This is the skin of a prosthetic thumb, which takes the grip at its tip. Datum: the flexion pivot, x along the thumb, y toward the back of the hand, z up. The metal drive lies round an axis at z −13.4: a body of 13.4 mm diameter from x −9.9 to 50.4, cut off 5.2 mm above the axis past the pivot's cheeks, then the bare motor, 12 mm across, to x 68.4. From x 26.4 the body is a trough round the motor, which stands 0.8 mm out of its 7 mm wide mouth. Leads run along the motor's top to a tab at its end, 5.2 mm wide, which reaches 7.3 mm above the axis. The cheeks, 13.4 mm apart outside, rise to z 4. Two caps, 4.5 mm across and glued into the shell, cover the pivot's pins. A loose 2 × 14 mm cross pin at x −8.1, z −10.4 must be kept in. M1.6 threads face down at x −7.3 and 10; a separate heel with a 6 mm tab closes the end at x −11.2. A rubber pad, 4.6 × 4.2 mm, faces (0.20, −0.17, 0.97) at (66.2, −0.9, −3.2). Push sideways at x 74: 40 N. Quantity: 100 a year.

Grip forces must reach the metal body and not the motor behind it. The shell is therefore one sleeve that slides on from the tip and sits closely on the body up to x 50.4, with two ledges on its upper lips. Beyond that it clears the motor, by 0.3 mm underneath.

Past the body the push bends the sleeve with 40 N × 23.6 mm = 0.94 N m. A tube 16.4 mm wide with walls of about 1.5 mm sees only some 4 MPa, so PA12 is enough. Sintering makes the closed tip, the lead channel and the inner steps in one piece, which a mould could do only with long cores. It is then smoothed, and painted with the bore plugged. Sintering strays by some 0.2 mm, but along the trough the sleeve has only 0.1 mm of play at the sides and ledges, and none underneath. Sintered to that size it could bind, or shake with 0.3 mm of play in height. The file for sintering is therefore built with TROUGH_PLAY at −0.1, which makes the bore there 0.2 mm lower and 0.4 mm narrower. Even 0.2 mm oversize it is then no looser than drawn. The sides and ledges are scraped until the sleeve slides onto the body, which takes at most 0.3 mm off each side and 0.4 mm off the ledges; a sleeve that still shakes is rejected.

Two grooves in the mouth trap the cross pin. A notch underneath takes the heel's tab, and a screw at x 10 holds the sleeve; its head, 0.8 mm high, is sunk by only 0.4 mm and stands out by as much. Two round holes lie at the pivot. A flat facet with a pocket 0.5 mm deep locates the rubber pad. One side has a narrow vent.

CAD program (build123d, mm):

```python
"""Thumb shell. One sleeve that slides over the drive from the tip; two grooves in its mouth keep the tail pin in place."""

import functools
import math
from collections import namedtuple
from build123d import *

X, Y, Z = Vector(1, 0, 0), Vector(0, 1, 0), Vector(0, 0, 1)
CLEAR = {1.6: 1.8, 2: 2.4, 2.5: 2.9, 3: 3.4}
TAIL_PIN = 2
Thrust = namedtuple("Thrust", "bore d width")
THUMB_THRUST = Thrust(4, 9, 4)
MOTOR_D = 12
MOTOR_L = 42
ENCODER_L = 2
LEADS_W = 5.2
PAN_D = 2.8
PAN_H = 0.8
PAN_GRIP = 1.1
MOTOR_WEB = 2
SWING_X = 34.5
SWING_Y = -7.2
THUMB_Z = 42.2
SWING_AS_DRAWN = 9.5
THUMB_REACH, THUMB_RISE, THUMB_TRAVEL = 15.5, 17.4, 84
LEAD_SLOT_W = 3
THUMB_R, THUMB_AXIS, THUMB_FLAT, HEEL_X, CREASE_X = 8.2, -13.4, 0.9, -11.2, 57.5
HOUSING = [(HEEL_X, THUMB_AXIS), (HEEL_X, -7.7), (-9.2, -7.7), (-9.2, 4.7, 6), (8.9, 4.7, 1), (14.8, 1, 1), (14.8, THUMB_AXIS)]
THUMB_TIP_ROWS = [(CREASE_X, 8.2, -21.6, -4.3), (61, 8.4, -21.6, -3.3), (65, 8.4, -21.3, -2.5), (69, 8, -20.4, -2.6), (73, 6.9, -18.2, -3.8),
                  (76.5, 5.1, -15.5, -5.8), (79, 3, -13.3, -8.2), (80.3, 1.2, -12, -10)]  # x, half width, bottom, top
THUMB_PAD = [(66, -1.3), (82, -12)]
THUMB_VENT, THUMB_BLEND = (62, -11, 9, 1.2, 12), 0.8  # the vent's place, length, width and slope
CRADLE_R = 6.7
DRIVE_TOP = 5.2
COLLAR_X = 16.2
THUMB_COLLAR = 4.2
TAIL_PIN_AT = (-8.1, -10.4)
TAIL_PIN_L = 14
TROUGH_L = 24
TROUGH_PLAY = 0.1  # as scraped to fit the body; -0.1 in the file for sintering
MOTOR_ROOM_D, MOTOR_ROOM_RISE, TAB_ROOM = 13.4, 0.4, 0.7  # the loaded tip stays clear of the motor and its lead tab
PIVOT_CAP_D = 4.5
SHELL_PLAY, HEEL_TAB, THUMB_SHELL_SCREWS = 0.2, (6, -4.5), (-7.3, 10)
KEY_PAD_AT = (66.2, -0.9, -3.15)
KEY_PAD_SIZE = (4.6, 4.2)
KEY_PAD_SUNK = 0.5
THUMB_MOTOR_X = COLLAR_X + THUMB_COLLAR + THUMB_THRUST.width + MOTOR_WEB
TROUGH_END = THUMB_MOTOR_X + TROUGH_L


def turned(p, degrees, about=(0, 0)):
    """The point that lies at p from "about" after a turn."""
    c, s = math.cos(math.radians(degrees)), math.sin(math.radians(degrees))
    return about[0] + p[0] * c - p[1] * s, about[1] + p[0] * s + p[1] * c


def heading(a, b):
    return math.degrees(math.atan2(b[1] - a[1], b[0] - a[0]))


HINGE = Pos(SWING_X, SWING_Y, 0)
YOKE = HINGE * Pos(0, 0, THUMB_Z) * Rot(0, 0, -SWING_AS_DRAWN)
THUMB = YOKE * Pos(THUMB_REACH, 0, 0) * Rot(0, -THUMB_RISE, 0)
THUMB_SHUT = THUMB * Rot(0, -THUMB_TRAVEL, 0)
KEY_FACET = Plane(KEY_PAD_AT, x_dir=Plane(THUMB_SHUT.inverse()).z_dir, z_dir=-Plane(THUMB_SHUT.inverse()).x_dir)  # lies flat on the index finger in the key grip


def toward(at, way):
    return Location(Plane(at, z_dir=way))


def outline(plane, corners):
    """A polygon; a third number rounds that corner."""
    with BuildSketch() as sketch:
        with BuildLine():
            Polyline(*[c[:2] for c in corners], close=True)
        make_face()
        for c in corners:
            if len(c) == 3:
                fillet(sketch.vertices().sort_by_distance((*c[:2], 0))[0], c[2])
    return plane * sketch.sketch


def lever(plane, a, ra, b, rb):
    """Two circles and what lies between their tangents."""
    way, spread = heading(a, b), math.degrees(math.acos((ra - rb) / math.dist(a, b)))
    with BuildSketch() as sketch:
        with BuildLine():
            first = ThreePointArc(*[turned((ra, 0), way + t, a) for t in (spread, 180, -spread)])
            second = ThreePointArc(*[turned((rb, 0), way + t, b) for t in (-spread, 0, spread)])
            Line(first @ 1, second @ 0)
            Line(second @ 1, first @ 0)
        make_face()
    return plane * sketch.sketch


def block(xs, ys, zs, mode=Mode.SUBTRACT):
    with Locations(Vector(sum(xs), sum(ys), sum(zs)) / 2):
        Box(*[abs(b - a) for a, b in (xs, ys, zs)], mode=mode)


def across(width, middle=0):
    return middle - width / 2, middle + width / 2


def boss(at, way, d, length, mode=Mode.ADD):
    with Locations(toward(at, way)):
        Cylinder(d / 2, length, align=(Align.CENTER, Align.CENTER, Align.MIN), mode=mode)


def bore(at, way, d, depth):
    boss(at, way, d, depth, Mode.SUBTRACT)


def through(at, way, d):
    bore(Vector(at) - way * 200, way, d, 400)


def oval(plane, half, low, high, fullness=2):
    """A closed section, 2 for an ellipse and more for a fuller one."""
    def power(v):
        return math.copysign(abs(v) ** (2 / fullness), v)

    rim = [turned((1, 0), 22.5 * k - 90) for k in range(16)]
    points = [(half * power(c), (low + high) / 2 + (high - low) / 2 * power(s), 0) for c, s in rim]
    return plane * Face(Wire([Edge.make_spline([Vector(p) for p in points], periodic=True, parameters=list(range(17)))]))


@functools.cache
def thumb_body():
    inside, middle, motor_end = CRADLE_R + SHELL_PLAY, THUMB_AXIS + SHELL_PLAY, THUMB_MOTOR_X + MOTOR_L + SHELL_PLAY
    with BuildPart() as tip:
        loft([oval(Plane.YZ.offset(x), half + 0.1, low - 0.1, high + 0.1, 2.06) for x, half, low, high in THUMB_TIP_ROWS])
        extrude(outline(Plane.XZ, [*THUMB_PAD, (THUMB_PAD[1][0], THUMB_PAD[0][1])]), 10, both=True, mode=Mode.SUBTRACT)
        fillet(tip.faces().filter_by(GeomType.PLANE).sort_by(Axis.Z)[-1].edges(), THUMB_BLEND)
    with BuildPart() as part:
        extrude(outline(Plane.XZ, HOUSING), THUMB_R, both=True)
        fillet(part.faces().filter_by(Axis.Y).edges().filter_by_position(Axis.Z, HOUSING[1][1] + 0.1, 10), THUMB_BLEND)
        extrude(lever(Plane.YZ.offset(HEEL_X), (0, THUMB_AXIS), THUMB_R, (0, THUMB_AXIS + THUMB_FLAT), THUMB_R), CREASE_X - HEEL_X, X)
        add(tip.part)
        # room for the drive and its leads, and holes for two screws underneath
        extrude(outline(Plane.XZ, [(HEEL_X, middle), (HEEL_X, 10), (8.4, 10), (8.4, 3.5), (13.5, 0.3), (13.5, middle)]), inside, both=True, mode=Mode.SUBTRACT)
        bore((HEEL_X, 0, middle), X, 2 * inside, THUMB_MOTOR_X - HEEL_X)
        with BuildSketch(Plane.YZ) as trough:  # two ledges rest on the trough's lips
            with Locations((0, THUMB_AXIS + TROUGH_PLAY)):
                Circle(CRADLE_R + TROUGH_PLAY)
                with Locations((0, DRIVE_TOP)):
                    Rectangle(2 * THUMB_R, THUMB_R, align=(Align.CENTER, Align.MIN), mode=Mode.SUBTRACT)
        extrude(trough.sketch, TROUGH_END, X, mode=Mode.SUBTRACT)
        bore((0, 0, middle), X, MOTOR_D + 2 * SHELL_PLAY, TROUGH_END)
        bore((TROUGH_END, 0, THUMB_AXIS + MOTOR_ROOM_RISE), X, MOTOR_ROOM_D, motor_end - TROUGH_END)
        block((motor_end - ENCODER_L - TAB_ROOM, motor_end), across(LEADS_W + 2 * TAB_ROOM), (THUMB_AXIS, THUMB_AXIS + DRIVE_TOP + LEAD_SLOT_W))
        with BuildSketch(Plane.YZ) as leads:
            with Locations((0, THUMB_AXIS + THUMB_FLAT)):
                Circle(DRIVE_TOP + LEAD_SLOT_W - THUMB_FLAT)
                Rectangle(LEADS_W + 2 * SHELL_PLAY, THUMB_R, align=(Align.CENTER, Align.MIN), mode=Mode.INTERSECT)
        extrude(leads.sketch, motor_end, X, mode=Mode.SUBTRACT)
        for x in THUMB_SHELL_SCREWS:
            bore((x, 0, THUMB_AXIS), -Z, CLEAR[1.6], THUMB_R)
            bore((x, 0, THUMB_AXIS - CRADLE_R - PAN_GRIP), -Z, PAN_D + 2 * SHELL_PLAY, PAN_H)
    return part.part


def key_pad(plane, play=0):
    with BuildSketch() as sketch:
        RectangleRounded(*(size + play for size in KEY_PAD_SIZE), 1.8)
    return plane * sketch.sketch


with BuildPart() as part:
    add(thumb_body())
    block((HEEL_X, HEEL_TAB[1] + SHELL_PLAY), across(HEEL_TAB[0] + 2 * SHELL_PLAY), (-30, THUMB_AXIS))
    block((HEEL_X, TAIL_PIN_AT[0] + TAIL_PIN), across(TAIL_PIN_L + 2 * SHELL_PLAY), across(TAIL_PIN + 4 * SHELL_PLAY, TAIL_PIN_AT[1]))
    through((0, 0, 0), Y, PIVOT_CAP_D + SHELL_PLAY)
    bore(KEY_PAD_AT, KEY_FACET.z_dir, 2 * THUMB_R, 3)
    extrude(key_pad(KEY_FACET, SHELL_PLAY), KEY_PAD_SUNK, -KEY_FACET.z_dir, mode=Mode.SUBTRACT)
    with BuildSketch(Plane.XZ):
        with Locations(THUMB_VENT[:2]):
            Ellipse(THUMB_VENT[2] / 2, THUMB_VENT[3] / 2, rotation=THUMB_VENT[4])
    extrude(amount=10, dir=Y, mode=Mode.SUBTRACT)

result = part.part
```
